This is the face that customers bolt their tools to, at the end of a palletizing robot; 300 a year. Take the reducer's output face as z = 0, with z pointing to the tool.

- Reducer: output 116 mm across with twelve M8 threads on a 98 mm circle, the first at 15°. The output stands 6.9 mm out of the reducer's fixed case. An O-ring in its face needs a flat to seal on. Spent grease comes out at its centre and must leave sideways.
- Tool: ISO 9409-1-125-6-M10 at z = 24, so an 80 mm pilot, six M10 on a 125 mm circle from 0°, and a 10 mm dowel at 30° on that circle.
- Surroundings: a fixed ring, 166 mm inside, reaches to z = 22. It has a notch 40 mm wide and 20 mm deep at 270°. An 8 mm gauge pin comes through it at 315°, z = 10, to set the axis's zero.

It carries 162 kg and up to 800 N m of turning torque.

The standard fixes the front and the reducer the back; what remains is to fit both screw circles into one disc. At 160 mm diameter it turns inside the fixed ring with 3 mm to spare. A 4 mm rim fits over the reducer's output and centres the flange.

The twelve M8 screws are counterbored 8.5 mm deep, so the tool lies flat over them. 800 N m on a 49 mm radius is 1.4 kN a screw, which friction in the clamped joint carries.

The piece is turned from C45, since the M10 threads must stand many tool changes. They are 18 mm deep. The pilot is sunk 8 mm, and 16 mm of solid floor stays behind it for the O-ring.

A 6 mm passage leads grease from the centre to an M10 plug in the rim at 270°, where the ring's notch gives access. A reamed 8 mm hole at 315° takes the gauge pin.

The model, in build123d:

```python
"""Tool flange."""

import functools
import math
from collections import namedtuple
from build123d import *

FLANGE_DROP = 200
RIM_BREAK = 1
ZERO_PIN = 8
BARREL_FOOT = 176
WRIST_CARRIER_D = 116
WRIST_CARRIER_PCD = 98
WRIST_OUTLET = 10
FLANGE_D, FLANGE_PCD, FLANGE_PILOT, FLANGE_T = 160, 125, 80, FLANGE_DROP - BARREL_FOOT  # ISO 9409-1-125-6-M10
PITCHES = {3: 0.5, 4: 0.7, 5: 0.8, 6: 1, 8: 1.25, 10: 1.5, 12: 1.75, 16: 2, 20: 2.5}
POINT = math.tan(math.radians(31))  # a drill's cone, per radius


def polar(r, angle, centre=(0, 0)):
    return (centre[0] + r * math.cos(math.radians(angle)), centre[1] + r * math.sin(math.radians(angle)))


def circle(pcd, count, start=0, centre=(0, 0)):
    return [polar(pcd / 2, start + 360 * k / count, centre) for k in range(count)]


def up(z, x=0, y=0):
    return Plane((x, y, z), (1, 0, 0), (0, 0, 1))


def down(z, x=0, y=0):
    return Plane((x, y, z), (1, 0, 0), (0, 0, -1))


def lathe(outer, inner=()):
    """A body of revolution about Z from (diameter, z) along its outside and along its bore, both with z rising."""
    inner = list(inner) or [(0, outer[0][1]), (0, outer[-1][1])]
    with BuildPart() as turned:
        with BuildSketch(Plane.XZ) as section:
            Polygon(*[(d / 2, z) for d, z in list(outer) + inner[::-1]], align=None)
        revolve(section.sketch, Axis.Z)
    return turned.part


def stepped(z, *steps, edge=0.5, bore=False):
    """(diameter, z) along steps (diameter, up to z) that start at z; outer corners are chamfered."""
    way, points = (-1 if bore else 1), []
    for k, (d, end) in enumerate(steps):
        free = [not 0 <= j < len(steps) or way * (d - steps[j][0]) > 2 * edge for j in (k - 1, k + 1)]
        points += [(d - way * 2 * edge, z), (d, z + edge)] if free[0] and edge and d else [(d, z)]
        points += [(d, end - edge), (d - way * 2 * edge, end)] if free[1] and edge and d else [(d, end)]
        if k and 0 < abs(d - steps[k - 1][0]) < 0.5:  # a relief begins with a shallow ramp
            j = len(points) - 2 - free[1]
            j, shift = (j, 1) if d < steps[k - 1][0] else (j - 1, -1)
            points[j] = (points[j][0], points[j][1] + shift)
        z = end
    return points


Holes = namedtuple("Holes", "name plane spots kind d depth")
CLEAR = {3: 3.4, 4: 4.5, 5: 5.5, 6: 6.6, 8: 9, 10: 11, 12: 13.5, 16: 17.5, 20: 22}
COUNTERBORE = {6: 11, 8: 15, 10: 18, 12: 20}
SINK = 13.5


def tap_drill(d):
    return {8: 6.8, 12: 10.2}.get(d, round(d - PITCHES[d], 1))


@functools.cache
def hole_shape(kind, d, depth):
    bore = {"tap": tap_drill, "sink": CLEAR.get, "counterbore": CLEAR.get}.get(kind, float)(d)
    end = depth + 3 * PITCHES[d] if kind == "tap" else depth
    mouth = {"drill": lambda: [(d, 0)], "tap": lambda: [(bore, -depth), (d, -depth), (d, 0)], "ream": lambda: [(d, -0.8), (d + 1.6, 0)], "sink": lambda: [(bore, (bore - SINK) / 2), (SINK, 0)],
             "mouth": lambda: [(d, -RIM_BREAK), (d + 2 * RIM_BREAK, 0)],
             "counterbore": lambda: [(bore, -d - 0.5), (COUNTERBORE[d], -d - 0.5), (COUNTERBORE[d], 0)]}[kind]()
    tip = [(0, -end - bore / 2 * POINT)] if bore <= 25 else [(0, -end)]
    return lathe(tip + [(bore, -end)] + mouth + [(mouth[-1][0], 2)], [(0, 2)])


def drilled(table):
    """The cutters for a table of holes."""
    return [hole_shape(h.kind, h.d, h.depth).moved(h.plane.location * Pos(*spot)) for h in table for spot in h.spots]


def grease_inlet(plane, wall):
    return [Holes("grease nipple", plane, [(0, 0)], "tap", 10, 12), Holes("grease passage", plane, [(0, 0)], "drill", 6, wall + 1)]


TOOL_FLANGE = (stepped(-4, (FLANGE_D, FLANGE_T), edge=1), stepped(-4, (WRIST_CARRIER_D, 0), (0, FLANGE_T - 8), (FLANGE_PILOT, FLANGE_T), bore=True))
ZERO_Z = 10


def cross(z, turn, r):
    """A plane for a cross hole along the Y of a frame that is turned about Z."""
    return Plane((*polar(r, turn + 90), z), (0, 0, 1), (*polar(1, turn + 90), 0))


FLANGE_ZERO = Holes("zeroing pin", cross(ZERO_Z, 225, FLANGE_D / 2), [(0, 0)], "ream", ZERO_PIN, 10)
FLANGE_DOWEL = polar(FLANGE_PCD / 2, 30)
TOOL_FLANGE_HOLES = [Holes("carrier screws", up(FLANGE_T), circle(WRIST_CARRIER_PCD, 12, 15), "counterbore", 8, FLANGE_T + 1), Holes("tool screws", up(FLANGE_T), circle(FLANGE_PCD, 6), "tap", 10, 18),
                     Holes("dowel", up(FLANGE_T), [FLANGE_DOWEL], "ream", 10, 12)]
OUTLET_FACE = cross(WRIST_OUTLET, 180, FLANGE_D / 2)
FLANGE_OUTLET = [*grease_inlet(OUTLET_FACE, FLANGE_D / 2), Holes("grease outlet", down(0), [(0, 0)], "drill", 6, WRIST_OUTLET + 1)]


def turned(profile, holes=(), *cuts):
    with BuildPart() as piece:
        add(lathe(*profile))
        if holes or cuts:
            add([*drilled(holes), *cuts], mode=Mode.SUBTRACT)
    return piece.part


result = turned(TOOL_FLANGE, [*TOOL_FLANGE_HOLES, *FLANGE_OUTLET, FLANGE_ZERO])
```
